This part ends the rotation of a floor-mounted robot when its drive runs away. It stands upright in a 50 mm socket, 125 mm deep, in the iron base, where a set screw from the side keeps it. From the base's top face, a dog under the turntable, with a round buffer 40 mm across on each flank, strikes it at 87 mm height, from either side, and the turntable's underside passes at 115 mm. The drive's peak torque pushes with 27 kN and must leave no mark. A runaway at full speed brings 7.7 kJ, of which brake and buffer take 1.4; the part may be ruined by the rest, but the base, good for 150 kN at the dog, may not. The hall is dry. Yearly need: 300.

The post has to be stiff in daily use and then give way in a crash, so it works as a bending fuse. A hardened post would store little energy and pass the blow to the base. S355 is left soft because it can bend far without breaking.

The diameter is 49.8 mm, which slides into the socket by hand. At 27 kN the root carries 27,000 × 87/(π × 49.8³/32) = 194 MPa, below the yield of about 335. The whole section yields at 335 × 49.8³/6 = 6.9 kNm, or 79 kN at the dog. From there it should take the remaining 6.3 kJ by bending about 40° as the steel hardens, an estimate to be tested.

It is 232 mm long: 125 in the socket and 107 above, which covers the dog's buffer and passes 8 mm under the turntable. A plain turned bar without flange or thread is cheap to replace.

The part in CadQuery (millimetres):

```python
"""Stop post."""

import cadquery as cq

STOP_POST = (50, 107)
STOP_SOCKET = 125
EDGE = 0.8  # chamfer on every outer corner

result = (
    cq.Workplane("XY", origin=(0, 0, -STOP_SOCKET))
    .circle((STOP_POST[0] - 0.2) / 2)
    .extrude(STOP_SOCKET + STOP_POST[1])
    .edges("%CIRCLE")
    .chamfer(EDGE)
)
```
